Fingers must not get under a robot's raised platform. A sliding frame closes the upper part of the gap; you design the fixed part on the deck. Origin: deck centre, y to the rear, heights from the deck.

The frame, 382 x 654 mm inside, is centred at y = 13. Its lower rim rises to 27.5, and its top web comes down to 38.5.

Keep clear, through the deck:
- service windows: x ±72, y ±215; x ±135, y ±85; x ±150, y 262 to 320; x ±112, y -298 to -262
- 58 mm columns at (±115, ±175)
- 26 mm bushes at (±160, ±115), whose flanges clamp down with four M4 screws on a 38 mm circle
- M6 deck screws at (±170, ±240)
- 10 mm screw heads at (±175, ±196), which sink to 0.5 below the deck's top

Indoors, 300 a year.

The part is a shallow pan: a floor that is clamped to the deck and four walls that the frame slides over. It is laser-cut from 2 mm aluminium, folded and powder-coated. The bush flanges and deck screws hold it, so it needs no fixings of its own.

Outside it measures 379 x 651 mm, which leaves 1.5 mm to the frame on every side. The walls must be higher than 27.5 mm, or a slot opens at the top of the stroke, and lower than 38.5, or the frame's web lands on them. At 36 mm they overlap the raised frame by 8.5 mm and clear the lowered web by 2.5.

The floor repeats the service windows with 15 mm corners. Columns get 62 mm holes and bushes 28 mm ones, so both can shift until they line up. The screw heads at (±175, ±196) sink into 13 mm holes; a closed floor would stop them 2.5 mm too high.

CAD program (build123d, mm):

```python
"""Skirt. Drawn about its own centre, so the deck's centre is at y = -13; z = 0 is the deck's top."""

from math import cos, radians, sin
from build123d import *

TOP_WINDOWS, TOP_SCREW = [(-72, 72, -215, 215), (-135, 135, -85, 85), (-150, 150, 262, 320), (-112, 112, -298, -262)], (170, 240)
PLATFORM_W = 394
PLATFORM_L = 666
PLATFORM_Y = 13
PLATFORM_T = 3
SKIRT_GAP = 1.5
SKIRT_H = 36
SKIRT_T = 2
SLIDER_T = 1.5
HANGER = (175, 196)
JACK_X = 115
JACK_Y = 175
ROD_X = 160
ROD_Y = 115
GUIDE_PCD = 38
GUIDE_SEAT = 28
CLEAR = {3: 3.4, 4: 4.5, 5: 5.5, 6: 6.6, 8: 9}  # ISO 273 medium
CUT = Mode.SUBTRACT


def four(x, y, about=(0, 0)):
    return [(about[0] + i * x, about[1] + j * y) for i, j in ((1, -1), (1, 1), (-1, 1), (-1, -1))]


def bolt_circle(d, count, start=45, about=(0, 0)):
    return [(about[0] + d / 2 * cos(radians(start + 360 * k / count)), about[1] + d / 2 * sin(radians(start + 360 * k / count))) for k in range(count)]


def box(x0, x1, y0, y1, r=0, mode=Mode.ADD):
    """A rectangle between limits, in the open sketch."""
    with Locations(((x0 + x1) / 2, (y0 + y1) / 2)):
        if r:
            RectangleRounded(abs(x1 - x0), abs(y1 - y0), r, mode=mode)
        else:
            Rectangle(abs(x1 - x0), abs(y1 - y0), mode=mode)


def circles(points, d, mode=CUT):
    with Locations(*points):
        Circle(d / 2, mode=mode)


def outline(corners):
    """A face through corners (u, v) or (u, v, radius)."""
    points = [c[:2] for c in corners]
    clockwise = sum(a[0] * b[1] - a[1] * b[0] for a, b in zip(points, points[1:] + points[:1])) < 0
    with BuildSketch() as face:
        Polygon(*(points[::-1] if clockwise else points), align=None)
        for u, v, r in (c for c in corners if len(c) == 3):
            fillet(face.vertices().sort_by_distance((u, v, 0))[0], r)
    return face.sketch


def folded(points, t, r):
    """The section of a sheet whose outside runs through the points, turning left, with inside radius r."""
    ways = [(Vector(b) - Vector(a)).normalized() for a, b in zip(points, points[1:])]
    lefts = [Vector(-w.Y, w.X) for w in ways]
    inside = [Vector(p) + (a + b) * (t / (1 + a.dot(b))) for p, a, b in zip(points, lefts[:1] + lefts, lefts + lefts[-1:])]
    inside = [(p.X, p.Y) for p in inside[::-1]]
    return outline([points[0], *((*p, r + t) for p in points[1:-1]), points[-1], inside[0], *((*p, r) for p in inside[1:-1]), inside[-1]])


def prism(face, plane, start, end, mode=Mode.ADD):
    extrude(plane.offset(start) * face, end - start, dir=plane.z_dir, mode=mode)


def block(x0, x1, y0, y1, z0, z1, r=0, plane=Plane.XY, mode=Mode.ADD):
    with BuildSketch() as face:
        box(x0, x1, y0, y1, r)
    prism(face.sketch, plane, z0, z1, mode)


def pan(width, length, height, t):
    """A sheet with four walls folded up from z = 0, closed at the corners to a seam."""
    x, y = width / 2, length / 2
    prism(folded([(-x, height), (-x, 0), (x, 0), (x, height)], t, t), Plane.XZ, 2.5 * t - y, y - 2.5 * t)
    prism(folded([(-y, height), (-y, 0), (y, 0), (y, height)], t, t), Plane.YZ, 2.5 * t - x, x - 2.5 * t)
    for s in (-1, 1):
        block(-x, x, s * y, s * (y - t), 2.5 * t, height)
        block(s * x, s * (x - t), t + 0.4 - y, y - t - 0.4, 2.5 * t, height)


GUIDE_SCREWS = [p for rod in four(ROD_X, ROD_Y) for p in bolt_circle(GUIDE_PCD, 4, about=rod)]


def deck_openings():
    """With the platform off, three windows reach the drives and the chain, the board and its fuses, and the network plugs."""
    for window in TOP_WINDOWS:
        box(*window, 15)
    for centre, d in (((JACK_X, JACK_Y), 62), ((ROD_X, ROD_Y), GUIDE_SEAT), (TOP_SCREW, CLEAR[6]), (HANGER, 13)):
        circles(four(*centre), d, Mode.ADD)


with BuildPart() as piece:
    inset = 2 * (PLATFORM_T + SLIDER_T + 2 * SKIRT_GAP)
    pan(PLATFORM_W - inset, PLATFORM_L - inset, SKIRT_H, SKIRT_T)
    with BuildSketch(Plane((0, -PLATFORM_Y, 0))):
        deck_openings()
        circles(GUIDE_SCREWS, CLEAR[4], Mode.ADD)
    extrude(amount=SKIRT_T, mode=CUT)

result = piece.part
```
